Each piston of an axial piston pump stands on a tilted plate of ductile iron through a swivelling foot, and this is that foot. The piston ends in a 13 mm ball on an 8 mm neck, with a 2 mm oil hole through it. The ball's centre is 12 mm above the plate, and the foot swivels up to 18°. The piston is 17 mm in diameter and presses with 5.7 kN at 250 bar; on the return stroke it pulls with about 60 N. A retaining plate, 2.9 mm thick with 19 mm holes, lies 3.5 mm above the sliding face and keeps the foot down. Neighbouring feet come as near as 23.3 mm between centres. Sliding speed reaches nearly 10 m/s, in mineral oil. A pump has nine, so 54,000 a year.

At nearly 10 m/s the foot cannot carry 5.7 kN on metal alone, so oil must carry nearly all of it. A 1 mm hole feeds a pocket of 12 mm in the sole. With the pressure falling off toward the 22 mm rim, the oil acts on about 220 mm², or 97 % of the piston's 227 mm². A 22 mm sole also leaves 1.3 mm to the next foot.

CuAl10 bronze slides well on the iron plate and on the piston's steel ball, and is ductile enough to be formed. The foot is turned from bar with an open cup, and its lip is then rolled over the ball. The lip ends 2.5 mm past the ball's centre, where the opening is 12.1 mm, so a 13 mm ball cannot leave. It is about 0.9 mm thick there, thin enough to roll, and the pull of 60 N stresses it by only about 2 MPa. The cup has 0.03 mm of clearance on the radius. The sole is lapped.

The part in FreeCAD (millimetres):

```python
"""Slipper. As swaged; the origin is the centre of the ball."""

import FreeCAD as App
import Part
from FreeCAD import Vector

BALL_R = 6.5
OIL_D = 2
SOLE, SOLE_D, SOLE_T, SKIRT_D, LIP_D, LIP = 12, 22, 3.5, 15.4, 13.8, 2.5
SOLE_POCKET_D, SOLE_POCKET, WELL_D, WELL = 12, 0.5, 5, 6.8


def turned(*outline):
    """A solid of revolution about z, from (radius, z) corners."""
    points = [Vector(r, 0, z) for r, z in outline]
    face = Part.Face(Part.makePolygon(points + points[:1]))
    return face.revolve(Vector(0, 0, 0), Vector(0, 0, 1), 360)


CUP_R = BALL_R + 0.03

slipper = turned((0, -SOLE), (SOLE_D / 2, -SOLE), (SOLE_D / 2, SOLE_T - SOLE), (SKIRT_D / 2, SOLE_T - SOLE), (SKIRT_D / 2, 0),
                 (LIP_D / 2, LIP), (0, LIP))
slipper = slipper.cut(Part.makeSphere(CUP_R))
slipper = slipper.cut(Part.makeCylinder(WELL_D / 2, WELL, Vector(0, 0, -WELL)))
slipper = slipper.cut(Part.makeCylinder(OIL_D / 4, SOLE + 1, Vector(0, 0, -SOLE - 1)))
# oil in this pocket and on the land around it carries 97 % of the piston's thrust
slipper = slipper.cut(Part.makeCylinder(SOLE_POCKET_D / 2, SOLE_POCKET, Vector(0, 0, -SOLE)))

result = slipper
Part.show(result)
```
